A shoulder-pulled wire rope enters an artificial hand through its wrist. Design the piece that leads it on to the wrist's axis, whichever way it leans inside the hand. Heights are from the wrist ring's underside.

- Rope: stainless, 1.5 mm, pulled with up to 200 N, leaning up to 17 degrees from the axis.
- The rope ends in a 4.76 mm ball, on which the harness's cable hooks. The ball's centre travels between about 11 and -17 mm, and a new rope must be threaded through with the ball on.
- Housing: 16 mm bore from -0.5 to 18.5 mm, widened to 23 mm between 9 and 15.5 mm, with a pocket 17.6 mm across and 1.5 mm deep at the underside.
- A plate with a 13 mm hole closes the underside.
- Inside the hand, stay below 38 mm.
- No lubrication, wet at times. Make 300 a year.

A round bell mouth takes the rope from any side and needs no axle. Acetal slides on steel without grease, and the whole shape can be turned from rod, with the mouth bored in the same chucking as the outside.

The flare has a radius of 50 mm, or 33 rope diameters, so the rope bends gently. It covers 19 degrees, 2 more than the rope leans, and ends at 33.3 mm. The throat is 6 mm, so the 4.76 mm ball passes when a rope is changed.

Below the throat a 13 mm bore gives the ball its way, with about 4 mm round it for the harness's hook. It runs up to 13.5 mm, just above the ball's highest point of about 13.4 mm. A 17.4 mm flange, 1.5 mm thick, is shut in between housing and plate, so the guide needs no screw or glue.

The part in build123d (millimetres):

```python
"""Cable guide. Leads the rope on to the wrist's axis; below its throat the cable's ball travels in it"""

import math
from build123d import *

SPIGOT_BORE = 16
SPIGOT_END = -0.5
RETAINER_BORE = 13
THROAT_D, THROAT_Z, FLARE_R, FLARE_ANGLE, BALL_WAY_TO = 6, 17, 50, 19, 13.5
GUIDE_FLANGE_D, GUIDE_FLANGE_T = 17.6, 1.5  # the housing's pocket; the flange is 2 * PLAY smaller across
PLAY = 0.1
EDGE = 0.3
RUN_FIT = 0.13  # the guide's clearance in the housing's bore, on the diameter
DRILL_POINT = math.tan(math.radians(31))


def polar(r, angle):
    return Vector(r * math.cos(math.radians(angle)), r * math.sin(math.radians(angle)))


def turned(steps, bore=0, edge=EDGE):
    """The half section of a turned piece: steps of (diameter, from, to) along z, the two ends chamfered."""
    corners = [p for d, z0, z1 in steps for p in ((d / 2, z0), (d / 2, z1))]
    (r0, z0), (r1, z1) = corners[0], corners[-1]
    corners = [(bore / 2, z0), (r0 - edge, z0), (r0, z0 + edge), *corners[1:-1], (r1, z1 - edge), (r1 - edge, z1), (bore / 2, z1)]
    return Face(Wire.make_polygon([(r, 0, z) for r, z in corners]))


FLARE_TO, FLARE_CENTRE = THROAT_Z + FLARE_R * math.sin(math.radians(FLARE_ANGLE)), Vector(THROAT_D / 2 + FLARE_R, THROAT_Z)
GUIDE_STEPS = [(GUIDE_FLANGE_D - 2 * PLAY, SPIGOT_END, SPIGOT_END + GUIDE_FLANGE_T), (SPIGOT_BORE - RUN_FIT, SPIGOT_END + GUIDE_FLANGE_T, FLARE_TO)]

mouth, way_r = FLARE_CENTRE + polar(FLARE_R, 180 - FLARE_ANGLE), RETAINER_BORE / 2
with BuildPart() as guide:
    revolve(turned(GUIDE_STEPS), Axis.Z)
    with BuildSketch(Plane.XZ):
        with BuildLine():
            throat, cone_to = (THROAT_D / 2, THROAT_Z), BALL_WAY_TO + (way_r - THROAT_D / 2) * DRILL_POINT
            Polyline(mouth, (0, FLARE_TO), (0, SPIGOT_END), (way_r, SPIGOT_END), (way_r, BALL_WAY_TO), (THROAT_D / 2, cone_to), throat)
            RadiusArc(throat, mouth, FLARE_R)
        make_face()
    revolve(axis=Axis.Z, mode=Mode.SUBTRACT)

result = guide.part
```
